A heavy robot arm stands on a welded steel box. Under each of the arm's four feet, two upright ribs carry the load from the box's top plate to the floor. Design the rib.

- The top plate's underside is 272.6 mm above the floor.
- One end meets the inner face of the box's outer wall, square to it.
- The foot's load plate lies on the top plate and reaches 187 mm inwards from that face. The rib must support it over this whole depth.
- Between the two ribs of a pair lies a floor plate, 267.3 mm wide and 25.4 mm thick, which is anchored to the floor and welded to both ribs and to the wall. When the arm stops hard, the box tries to lift, and this plate holds it down with up to 48 kN.
- Load: up to 50 kN downwards on each rib.
- Wet, hosed floors; painted after assembly.
- 6,400 a year.

The rib has to fill the height between floor and top plate and reach under the whole load plate, so it is a plain rectangle, 190 mm long and 272.6 mm high.

It is plasma-cut from 12.7 mm mild steel plate. S235 welds without preheating at this thickness, and strength doesn't call for more: 50 kN on 190 x 12.7 mm is 21 MPa. The plate is 21 times as high as it is thick, and welds hold it along the wall and the top, so it won't buckle at that stress.

There are no holes, notches or bends. Every edge is straight, so the ribs nest closely on the sheet, and either face may look outwards. The long edge against the wall gives the weld 272.6 mm to carry the floor plate's downward pull.

The part in FreeCAD (millimetres):

```python
"""Pedestal rib, drawn lying on its face: x runs inwards from the wall, y up from the floor."""

import FreeCAD as App
import Part
from FreeCAD import Vector

PEDESTAL_H = 298
PEDESTAL_TOP = 25.4
PEDESTAL_WALL = 12.7
RIB_L = 190

result = Part.makeBox(RIB_L, PEDESTAL_H - PEDESTAL_TOP, PEDESTAL_WALL)
Part.show(result)
```
